A command radio and its two aerials ride on top of a drone's wing. They need a housing that holds them, keeps rain off and lifts away for service; a fixed front fairing continues its shape.

Datum: the wing's nose, the housing's centre line and the wing's chord plane.
- Radio: 80 × 80 × 16 mm, centred 273 mm back, its top 49 mm up.
- Aerials: 20 mm rods, 180 mm long and 45 g, pointing aft. Their 8 mm spigots are 88 mm apart and 27 mm up.
- Two posts, 52 mm either side and 273 mm back, end 44 mm up and take 3.5 mm screws.
- The front fairing begins 212.5 mm back, about 150 mm wide and 62 mm high, with 22 mm corners.
- The wing's surface lies below. From 31.9 mm up at the front fairing it falls in an arc of 1250 mm radius to 22.5 mm up, 303 mm back, then straight to 8.9 mm up, 400 mm back.
- Radio waves must pass. Air flows at 160 km/h.
- Needed: 40 a year.

Metal would screen the aerials, and the housing has ribs, columns and a curved underside. Sintered PA12, painted, gives all of these in one piece without a tool.

The shell is 1.6 mm thick and tapers aft from the front fairing's section to 132 mm wide and 44 mm high. It stops 213 mm behind the nose, leaving a 0.5 mm seam. Left open across roof and sides, that seam would let rain in to the radio, so 25 mm weatherproof plastic tape covers it down to the wing on both sides, with 12 mm of hold on either fairing. The tape is laid before flight, peeled off for service and replaced by a fresh one afterwards. The shell's lower edge follows the wing with 0.1 mm to spare.

Two ribs hang from the roof to 49.1 mm, so the radio is glued up against them and comes away with the housing. Solid 14 mm columns reach down to the posts and take the screws, whose heads sink into 7.5 mm recesses. The rear wall is 5 mm thick, because both aerials hang from it; its holes are 8.2 mm.

The part in CadQuery (millimetres):

```python
"""Radio fairing rear.

X runs forward, with the wing's nose at 1335; Y is up from the chord plane, Z across from the housing's centre line.
"""

import math
import cadquery as cq

SPAN = 2540  # between rotor axes
BOND = 0.1
LEADING_X = 1335
FOIL = [(12, 54), (70, 20), (370, 16), (1250, 8)]  # radius and turn of each arc from the nose; a straight follows
BLISTER_SEAM = 1122  # the front half begins 0.5 further on; 25 mm tape over the gap keeps rain out
BLISTER_T = 1.6
BLISTER_ROWS = [(935, 132, 44, 14), (1029, 150, 57, 20), (1123, 150, 62, 22), (1217, 120, 56, 22), (1311, 50, 19, 14)]  # x, width, height, corner
RADIO_X, RADIO_Y, RADIO = 1062, 49, (80, 16, 80)
FAIRING_POST_Z, FAIRING_POST_Y, FAIRING_SEAT = 52, 44, 49  # the rear half's two screws
AERIAL_Y = 27
AERIAL_PITCH = 88
BOTH = (1, -1)


def sin(a):
    return math.sin(math.radians(a))


def cos(a):
    return math.cos(math.radians(a))


def tan(a):
    return math.tan(math.radians(a))


def block(xs, ys, zs):
    """A box between limits."""
    size = [hi - lo for lo, hi in (xs, ys, zs)]
    return cq.Workplane().box(*size, centered=False).translate((xs[0], ys[0], zs[0]))


def post_rods(d, y):
    """Upright cylinders from a height, at the two screws."""
    return (
        cq.Workplane("XZ", origin=(RADIO_X, y, 0))
        .pushPoints([(0, s * FAIRING_POST_Z) for s in BOTH])
        .circle(d / 2)
        .extrude(-30)
    )


def arcs(start, slope, steps, inset=0.0):
    """Tangent arcs that crown over from a slope, each as three points, and the slope at their end."""
    (x, y), out = start, []
    for r, turn in steps:
        cx, cy = x - r * sin(slope), y - r * cos(slope)
        out.append([(cx + (r - inset) * sin(a), cy + (r - inset) * cos(a)) for a in (slope, slope - turn / 2, slope - turn)])
        slope -= turn
        x, y = cx + r * sin(slope), cy + r * cos(slope)
    return out, slope


def foil_line(inset=0.0):
    """The arcs of one side of the aerofoil, and where its straight meets the chord."""
    bows, slope = arcs((LEADING_X, 0), 90, FOIL, inset)
    x, y = bows[-1][-1]
    return bows, (x + y / tan(slope), 0)


def wing_solid(inset):
    """The wing above its chord plane."""
    bows, tail = foil_line(inset)
    outline = cq.Workplane("XY").moveTo(*bows[0][0])
    for _, middle, end in bows:
        outline = outline.threePointArc(middle, end)
    return outline.lineTo(*tail).close().extrude(SPAN / 2, both=True)


CHORD = (860, LEADING_X + 5)


def box_loft(rows, inset=0.0):
    wires = []
    for x, w, h, r in rows:
        section = cq.Sketch().rect(2 * (h - inset), w - 2 * inset).vertices().fillet(r - inset)
        plane = cq.Plane.named("YZ", (x, 0, 0))
        wires.append(section.reset().faces().val().outerWire().moved(plane.location))
    return cq.Workplane(obj=cq.Solid.makeLoft(wires))


def radio_fairing():
    x0 = BLISTER_ROWS[0][0]
    hollow = box_loft(BLISTER_ROWS, BLISTER_T).cut(block((x0 - 1, x0 + 5), (-99, 99), (-99, 99)))
    for zs in ((22, 30), (-30, -22)):  # ribs that carry the radio
        hollow = hollow.cut(block((RADIO_X - RADIO[0] / 2, RADIO_X + RADIO[0] / 2), (RADIO_Y + BOND, 99), zs))
    hollow = hollow.cut(post_rods(14, FAIRING_POST_Y))

    aerial_holes = (
        cq.Workplane("YZ", origin=(x0 - 1, 0, 0))
        .pushPoints([(AERIAL_Y, s * AERIAL_PITCH / 2) for s in BOTH])
        .circle(8.2 / 2)
        .extrude(7)
    )
    return (
        box_loft(BLISTER_ROWS)
        .cut(hollow)
        .cut(block(CHORD, (-99, 1), (-99, 99)))
        .cut(wing_solid(-BOND))
        .cut(aerial_holes)
        .cut(post_rods(4, FAIRING_POST_Y))
        .cut(post_rods(7.5, FAIRING_SEAT))
    )


# in two prints
result = radio_fairing().intersect(block((CHORD[0], BLISTER_SEAM), (-99, 99), (-99, 99)))
```
